- Joins an internal lead to a field wire on a ceramic terminal block.
- Lies in a channel 11 mm wide and 36 mm long.
- An M3 screw from behind, at the centre, holds it down and enters 3.5 mm.
- Two M5 screws, 9 mm either side of centre, clamp ring lugs up to 10 mm wide. Recesses in the ceramic give their tips 3 mm of depth.
- 5 A continuous with 19.5 A pulses; metal near 105 °C.
- A wire may pull on its screw with 45 N.
- Field screws are undone and retightened over the years.
- 8,000 a year.

The ceramic can't hold threads, so this bar must. Free-cutting brass C360 conducts well and taps cleanly. It is sawn from 10 × 6 mm flat bar, drilled and tapped in a jig, and nickel plated against tarnish at 105 °C. Standard bar leaves only three holes to machine.

The 10 mm width matches the lugs and leaves 0.5 mm each side in the channel. At 29 mm long it extends 5.5 mm past each M5 centre, enough to support a lug's ring.

The 6 mm thickness is set by the thread: 7.5 turns of M5 stand repeated tightening. Beside an M5 hole 5 × 6 = 30 mm² remains, so 5 A is only 0.17 A/mm².

A 45 N pull on one terminal levers about the far end and puts 45 × 23.5 / 14.5 = 73 N on the M3 screw, which is small for it.

The model, in FreeCAD:

```python
"""Terminal link."""

import FreeCAD as App
import Part
from FreeCAD import Vector

LINK_L, LINK_W, LINK_T, TERMINAL_PITCH = 29, 10, 6, 18

link = Part.makeBox(LINK_W, LINK_L, LINK_T, Vector(-LINK_W / 2, -LINK_L / 2, 0))
holes = [Part.makeCylinder(3 / 2, LINK_T + 2, Vector(0, 0, -1))]  # M3
for y in (-TERMINAL_PITCH / 2, TERMINAL_PITCH / 2):
    holes.append(Part.makeCylinder(5 / 2, LINK_T + 2, Vector(0, y, -1)))  # M5

result = link.cut(holes)
Part.show(result)
```
